A belt pulley outside a wire cutter's gear case drives this shaft, which turns a 76-tooth gear of module 1 inside, 46.5 mm away and 4.47 times slower. Taking the inner face of the pulley-side bearing as zero and outward as positive, that 6001 bearing (12 mm bore, 8 mm wide) spans 0 to 8 mm and a second one −22 to −14 mm; the gear's teeth lie at −13 to −1 mm, the case ends at 11 mm, and the pulley, with 12 mm bore and 4 mm keyway, spans 11.5 to 39.5 mm. The belt must come off without opening the case, it pulls with 267 N at 21.5 mm when the motor stalls and so brings 6.36 × 48/30 = 10.2 N m, grease surrounds the teeth, and production is 400 a year.

Ratio and centre distance give 17 teeth, about the fewest that 20° teeth allow without undercutting. Their root is 14.5 mm across, so a separate pinion on a 12 mm shaft would have no room for a keyway. I hob them into the shaft itself.

At a stall they carry 10.2 / 0.0085 = 1.2 kN. The shaft is 16MnCr5, turned from both ends, hobbed, case-hardened and ground on its seats. The teeth are 13 mm wide, 1 mm more than the gear's.

The pulley sits beyond both bearings, so the belt can be changed from outside. That overhangs the belt by 17.5 mm from the bearing's middle: 267 × 17.5 = 4,700 N mm, a light load for 12 mm. Torsion is highest at the key seat, where 9.5 mm remain: 10,200 / 168 = 61 MPa, still light for 16MnCr5. In the grinding groove beside the bearing 11 mm remain: 10,200 / 262 = 39 MPa.

Collars of 14 mm locate the bearings. A 22 mm key lies wholly within the pulley, whose seat is ground to 11.98 mm so that it slides on.

The model, in CadQuery:

```python
"""Input shaft. Its z runs outward along the axis; the brief's zero lies at z = 10. The pulley sits outside both bearings."""

import math
import cadquery as cq


def polar(radius, angle, centre=(0, 0)):
    return centre[0] + radius * math.cos(math.radians(angle)), centre[1] + radius * math.sin(math.radians(angle))


SLIP = 0.02  # off a seat that a hub is pushed onto
PRESS = 0.02
JOURNAL_FIT = 0.005  # on a shaft, under a ball bearing (k5)
EDGE = 0.5  # chamfer on turned edges and at the mouth of a seat
RELIEF_R = 0.5
BEARING = {6001: (12, 28, 8, 17.1)}  # ISO 15: bore, outside, width, inner ring
KEY_DEPTH = {3: (1.8, 1.4), 4: (2.5, 1.8), 5: (3, 2.3), 6: (3.5, 2.8)}  # DIN 6885: in the shaft, in the hub
KEY_ROOT = 0.2
MODULE, PRESSURE_ANGLE, BACKLASH = 1, 20, 0.06
INPUT_TEETH = 17
DRIVE_X = (-24, 10)
DRIVE_JOINT = -4
SPUR_X = (-3, 9)
INPUT_SHOULDER = 14
INPUT_SEAT = 12
INPUT_END = 50
INPUT_KEY_L = 22
INPUT_PULLEY = (48, 32, 32, INPUT_SEAT, 5, 6, 4)


def span(size, middle=0):
    return middle - size / 2, middle + size / 2


def mid(ends):
    return (ends[0] + ends[1]) / 2


def size(ends):
    return abs(ends[1] - ends[0])


def key_seat(diameter, key, length, z):
    """The cutter for a key seat on the +x side, with its floor edges rounded."""
    depth = KEY_DEPTH[key][0] + PRESS
    return (
        cq.Workplane("YZ", origin=(diameter / 2 + PRESS - depth, 0, z))
        .slot2D(length, key, 90)
        .extrude(depth)
        .faces("<X").edges().fillet(KEY_ROOT)
    )


def spur_teeth(teeth, ends, shift=0, module=MODULE):
    """Involute teeth about z, one of them on +x."""
    alpha, pitch = math.radians(PRESSURE_ANGLE), module * teeth / 2
    base, tip = pitch * math.cos(alpha), pitch + module * (1 + shift)
    root = tip - 2.25 * module
    start = max(base, root)

    def flank(radius, hand, gap):
        roll = math.acos(min(base / radius, 1))
        half_tooth = (math.pi / 2 + 2 * shift * math.tan(alpha) - BACKLASH / module) / teeth + math.tan(alpha) - alpha - math.tan(roll) + roll
        return polar(radius, gap + hand * math.degrees(math.pi / teeth - half_tooth))

    step = 360 / teeth
    outline = cq.Workplane("XY", origin=(0, 0, ends[0])).moveTo(*flank(tip, -1, step / 2))
    for i in range(teeth):
        gap = (i + 0.5) * step
        outline = outline.threePointArc(flank(mid((start, tip)), -1, gap), flank(start, -1, gap))
        if root < base:
            outline = outline.lineTo(*flank(root, -1, gap))
        outline = outline.threePointArc(polar(root, gap), flank(root, 1, gap))
        if root < base:
            outline = outline.lineTo(*flank(start, 1, gap))
        outline = (
            outline.threePointArc(flank(mid((start, tip)), 1, gap), flank(tip, 1, gap))
            .threePointArc(polar(tip, gap + step / 2), flank(tip, -1, gap + step))
        )
    return outline.close().extrude(size(ends))


INPUT_FACE = span(size(SPUR_X) + 1, mid(SPUR_X))
INPUT_KEY_X = INPUT_END - 2 - INPUT_KEY_L / 2
INPUT_X = (DRIVE_JOINT, DRIVE_X[1])

bore, _, width, _ = BEARING[6001]
journal_r = (bore + JOURNAL_FIT) / 2
seat_r = (INPUT_SEAT - SLIP) / 2
low, high = INPUT_X

# Half section, with a round groove for the grinding wheel at each shoulder
shaft = (
    cq.Workplane("XZ")
    .moveTo(0, low - width)
    .lineTo(journal_r - EDGE, low - width)
    .lineTo(journal_r, low - width + EDGE)
    .lineTo(journal_r, low - 2 * RELIEF_R)
    .threePointArc((journal_r - RELIEF_R, low - RELIEF_R), (journal_r, low))
    .lineTo(INPUT_SHOULDER / 2, low)
    .lineTo(INPUT_SHOULDER / 2, high)
    .lineTo(journal_r, high)
    .threePointArc((journal_r - RELIEF_R, high + RELIEF_R), (journal_r, high + 2 * RELIEF_R))
    .lineTo(journal_r, high + width)
    .lineTo(seat_r, high + width)
    .lineTo(seat_r, INPUT_END - EDGE)
    .lineTo(seat_r - EDGE, INPUT_END)
    .lineTo(0, INPUT_END)
    .close()
    .revolve(360, (0, 0, 0), (0, 1, 0))
)

result = (
    shaft
    .union(spur_teeth(INPUT_TEETH, INPUT_FACE))
    .cut(key_seat(INPUT_SEAT, INPUT_PULLEY[6], INPUT_KEY_L, INPUT_KEY_X))
)
```
